On the back of a small walking toy, a holder for two AA cells needs a board to hang on. The board bridges two side panels 2.5 mm thick, centred 10.65 mm left and right of its middle; each offers a tab 8 mm long and 2.1 mm high, level with that middle and slit for a flanged 2.3 mm screw. The holder's two screws sit 6 mm above and below the middle. They are 2.3 × 6 mm with a 1 mm point, and pass 2.5 mm of other material first. A gearbox lies between the panels, 2 mm in front of their rear edges. Prising out a cell pulls with 20 N at 27.5 mm above or below the middle. Production is 20,000 a year.

Pull-out of the holder's screws decides this board. With the board 22 mm high, the holder levers about an edge 11 mm from the middle. The far screw then takes 20 × 38.5 × 17 ÷ (17² + 5²) = 42 N.

I laser-cut it from 2.5 mm plywood. Of each 6 mm screw, 2.5 mm is spent before the board, so the full thread runs right through the wood and only the 1 mm point comes out, 1 mm short of the gearbox. A longer screw would gain no thread, and an 8 mm one would hit the gearbox. The short thread is the weak spot and needs a pull test.

The pilots are 1.8 mm. Slots of 8.3 × 2.8 mm take the panels' tabs, which end 0.4 mm inside the board so that the screws clamp it. A width of 30 mm leaves about 3 mm of wood outside each slot.

The part in CadQuery (millimetres):

```python
"""Rear plate."""

import cadquery as cq

SCREW_PILOT = 1.8
PLY = 2.5  # basswood model-making plywood
PLATE_R = 4
TAB_W = 8
SLOT_PLAY = 0.3
REAR_H = 22
REAR_W = 30
CASE_T = 18.8
HOLDER_SCREW_PITCH = 12
PANEL_Y = (CASE_T + PLY) / 2  # both panels lie against the gearbox
length = REAR_H
width = REAR_W
tabs_x = [0]
pilot_pitch = HOLDER_SCREW_PITCH

plate = (
    cq.Workplane("XY")
    .box(length, width, PLY, centered=(True, True, False))
    .edges("|Z")
    .fillet(PLATE_R)
    .faces(">Z")
    .workplane(origin=(0, 0, PLY))
    .pushPoints([(x, y) for x in tabs_x for y in (-PANEL_Y, PANEL_Y)])
    .rect(TAB_W + SLOT_PLAY, PLY + SLOT_PLAY)
    .cutThruAll()
    .faces(">Z")
    .workplane(origin=(0, 0, PLY))
    .rarray(pilot_pitch, 1, 2, 1)
    .hole(SCREW_PILOT)
)

result = plate
```
